Carries the motor end of a telescope's altitude axis on a fork arm. Datum: axis at the inner face; z outboard, y up.

- Two steel bearings, Ø270 x 24, from z 3; outer rings slide 1.2 mm each way, -5 to +25 °C.
- Retaining ring, inner face: eight M6 on Ø284.
- Motor housing at z 78: Ø348, spigot Ø315.85 x 3, four M6 on Ø330 from 45°, two Ø8 pins on Ø332 at 25° and 195°.
- Limit lug sweeps to radius 148 from z 63.5. Seats at z 55: stop blocks, M6 on Ø284 at -34°, -42.5° and mirrored; sensors, M3 at x ±140, ±148, y -17.5.
- Arm top, y -190, 154 wide: 32 x 8.5 groove along z; 21.9 x 9.5 ridges across at z 39, from x ±28; M8 at z 22, 56, x ±46; Ø14 cable hole at x 26, z 67.
- Inner face: M6 at x ±25, y -175; M4 at x ±66, ±76, y -172. M4 in the foot key's outer end.
- 280 N m at a stop. Four a year.

The bearings need a seat that neither rattles nor grips in the cold. I bore it Ø270.1 in 6061. Aluminium shrinks more than steel, and at -5 °C about 0.02 mm of play is left, so the outer rings still slide. The seat runs to z 52.2, which is 1.2 mm past the bearings.

Outboard, a Ø316 recess starts at z 55. It gives the lug 10 mm all round and centres the motor housing. Only a thin lip remains between seat and recess; it merely limits float and clamps nothing.

Below, the round Ø348 body runs by straight flanks into the 154 mm foot. A 31.9 mm key and two 22 mm slots cross each other, so they fix the hub both ways on the arm. A stop's 280 N m pulls each M8 pair with 280 / 0.092 = 3.0 kN, which threads 30 mm deep hold easily.

All faces are milled from one 78 mm thick block.

The model, in build123d:

```python
"""Motor hub."""

import math
from build123d import *

PITCH = {3: 0.5, 4: 0.7, 5: 0.8, 6: 1, 8: 1.25, 10: 1.5, 12: 1.75, 20: 2.5}
CORE = {3: 2.5, 4: 3.3, 5: 4.2, 6: 5, 8: 6.8, 10: 8.5, 12: 10.2}
RUN_OUT = 3  # pitches of drilled hole under a blind thread
LEAD_IN, EDGE = 1, 0.5
FORK_OUT = 463
FORK_IN = 385
ARM_HALF = 77
ARM_CAP = 46
KEY_W = 32
KEY_H = 8
RIDGE_W = 22
RIDGE_H = 10
KEY_PLAY = 0.1
FOOT_BOLTS = [(x, y) for x in (22, 56) for y in (-46, 46)]  # from the arm's inner face, across
LEAD_HOLE, LEAD_AT, LEAD_ASIDE = 14, 67, 26  # passes an M8 plug beside a lead
HUB_D, HUB_T, HUB_FOOT, HUB_PCD = 348, FORK_OUT - FORK_IN, 190, 330
BEARING_D = 270
BEARING_W = 24
BEARING_AT = 3
BEARING_END = BEARING_AT + 2 * BEARING_W
BEARING_SEAT = BEARING_D + 0.1
FLOAT = 1.2  # the encoder hub locates the axis; in the motor hub the greased outer rings slide so far each way
OUTER_SHOULDER = 257
FOOT_THREAD = 30
CLAMP_PCD = 284
RECESS_D, RECESS_AT = 316, 55
GUIDE_D = 8
GUIDE_SET = 15
GUIDE_PCD = 332
GUIDE_ANGLES = (25, 195)
GUIDE_PRESS = GUIDE_D - 0.03
BUFFER_ANGLE = 9
STOP_T = 25
STOP_PCD = 284
STOP_SCREWS = (25, 33.5)
SENSOR_Y = -17.5
SENSOR_SCREWS = (140, 148)
SPARE_THREADS = [(side * x, -172) for side in (-1, 1) for x in (66, 76)]  # M4 in the inner face, outside its two M6 at the foot
POINTER_Y = -189
POINTER_SCREWS = [(-25, 14), (25, 14)]
CLAMP_THREAD = 15
CAN_THREAD = 18
KEY_THREAD = 8
STOP_THREAD = 14
SENSOR_THREAD = 9
POINTER_THREAD = 13
DOWN = (Align.CENTER, Align.CENTER, Align.MAX)


def polar(r, angle):
    return r * math.cos(math.radians(angle)), r * math.sin(math.radians(angle))


def on_circle(d, count, first=0):
    return [polar(d / 2, first + k * 360 / count) for k in range(count)]


def carried(place, points):
    """Where points of a part lie on the piece that it is screwed to."""
    return [tuple((place * Pos(x, y)).position)[:2] for x, y in points]


def over(points, z):
    """Mouths of holes, and seats of screws, on a face that looks up."""
    return [Pos(x, y, z) for x, y in points]


def under(points, z):
    """The same on a face that looks down."""
    return [Pos(x, y, z) * Rot(180, 0, 0) for x, y in points]


def drilled(mouths, d, depth):
    with Locations(*mouths):
        Cylinder(d / 2, depth, align=DOWN, mode=Mode.SUBTRACT)


def tapped(mouths, size, depth):
    drilled(mouths, size, depth)
    drilled(mouths, CORE[size], depth + RUN_OUT * PITCH[size])


def chamfered(profile):
    """A profile of (diameter, height[, chamfer]) corners as (radius, height) points."""
    corners, points = [Vector(p[0] / 2, p[1]) for p in profile], []
    for k, corner in enumerate(corners):
        if len(profile[k]) == 2:
            points.append(corner)
        else:
            points += [corner + (other - corner).normalized() * profile[k][2] for other in (corners[k - 1], corners[(k + 1) % len(corners)])]
    return [(p.X, p.Y) for p in points]


def half_section(profile):
    with BuildSketch(Plane.XZ) as section:
        Polygon(*chamfered(profile), align=None)
    return section.sketch


def raise_by(sketch, z, height, mode=Mode.ADD):
    extrude(Pos(0, 0, z) * sketch, height, dir=(0, 0, 1), mode=mode)


CLAMP_SCREWS = on_circle(CLAMP_PCD, 8)
CAN_SCREWS = on_circle(HUB_PCD, 4, 45)
GUIDE_PINS = [polar(GUIDE_PCD / 2, a) for a in GUIDE_ANGLES]
HUB_BOLTS = [Plane((y, -HUB_FOOT, z), x_dir=(1, 0, 0), z_dir=(0, -1, 0)).location for z, y in FOOT_BOLTS]
LEAD_MOUTH = Pos(LEAD_ASIDE, -HUB_FOOT, LEAD_AT) * Rot(90, 0, 0)
KEY_HOLE = (0, -HUB_FOOT - KEY_H / 4)
SLOT_FROM, SLOT_CORNER = KEY_W / 2 + 4, 5
POINTER_HOLES = carried(Pos(0, POINTER_Y), POINTER_SCREWS)


def stop_place(side):
    """A buffer block on the recess's floor; the second is the first turned over."""
    flip = Pos(0, 0, STOP_T) * Rot(0, 180, 0) if side < 0 else Pos()
    return Pos(0, 0, RECESS_AT) * flip * Rot(0, 0, -BUFFER_ANGLE)


STOP_HOLES = [polar(STOP_PCD / 2, -a) for a in STOP_SCREWS]
HUB_STOP_HOLES = [p for side in (1, -1) for p in carried(stop_place(side), STOP_HOLES)]
SENSOR_HOLES = [(side * x, SENSOR_Y) for side in (1, -1) for x in SENSOR_SCREWS]
FLANK_ANGLE = math.degrees(math.atan2(-HUB_FOOT, ARM_HALF) + math.acos(HUB_D / 2 / math.hypot(ARM_HALF, HUB_FOOT)))  # where the foot's flank meets the round


def hub_outline():
    touch = polar(HUB_D / 2, FLANK_ANGLE)
    with BuildSketch() as outline:
        with BuildLine():
            Polyline((-touch[0], touch[1]), (-ARM_HALF, -HUB_FOOT), (ARM_HALF, -HUB_FOOT), touch)
            ThreePointArc(touch, (0, HUB_D / 2), (-touch[0], touch[1]))
        make_face()
    return outline.sketch


def hub_body(seat_depth):
    with BuildPart() as hub:
        raise_by(hub_outline(), 0, HUB_T)
        with Locations((0, -HUB_FOOT, 0)):
            Box(KEY_W - KEY_PLAY, KEY_H, HUB_T, align=(Align.CENTER, Align.MAX, Align.MIN))
        with BuildSketch(Plane.XZ.offset(HUB_FOOT)):
            with Locations(*[(side * (SLOT_FROM + ARM_HALF), HUB_T / 2) for side in (-1, 1)]):
                RectangleRounded(2 * ARM_HALF, RIDGE_W, SLOT_CORNER)
        extrude(amount=-RIDGE_H, mode=Mode.SUBTRACT)
        revolve(half_section([(0, 0), (BEARING_SEAT + 2 * LEAD_IN, 0), (BEARING_SEAT, LEAD_IN), (BEARING_SEAT, seat_depth), (OUTER_SHOULDER, seat_depth),
                              (OUTER_SHOULDER, HUB_T), (0, HUB_T)]), mode=Mode.SUBTRACT)
        tapped(HUB_BOLTS, 8, FOOT_THREAD)
        tapped(under(CLAMP_SCREWS, 0), 6, CLAMP_THREAD)
        tapped(over(CAN_SCREWS, HUB_T), 6, CAN_THREAD)
        tapped(over([KEY_HOLE], HUB_T), 4, KEY_THREAD)
    return hub.part


with BuildPart() as hub:
    add(hub_body(BEARING_END + FLOAT))
    revolve(half_section([(0, RECESS_AT), (RECESS_D, RECESS_AT), (RECESS_D, HUB_T - EDGE), (RECESS_D + 2 * EDGE, HUB_T), (0, HUB_T)]), mode=Mode.SUBTRACT)
    tapped(over(HUB_STOP_HOLES, RECESS_AT), 6, STOP_THREAD)
    tapped(over(SENSOR_HOLES, RECESS_AT), 3, SENSOR_THREAD)
    tapped(under(POINTER_HOLES, 0), 6, POINTER_THREAD)
    tapped(under(SPARE_THREADS, 0), 4, KEY_THREAD)
    drilled(over(GUIDE_PINS, HUB_T), GUIDE_PRESS, GUIDE_SET + 2)
    drilled([LEAD_MOUTH], LEAD_HOLE, ARM_CAP)

result = hub.part
```
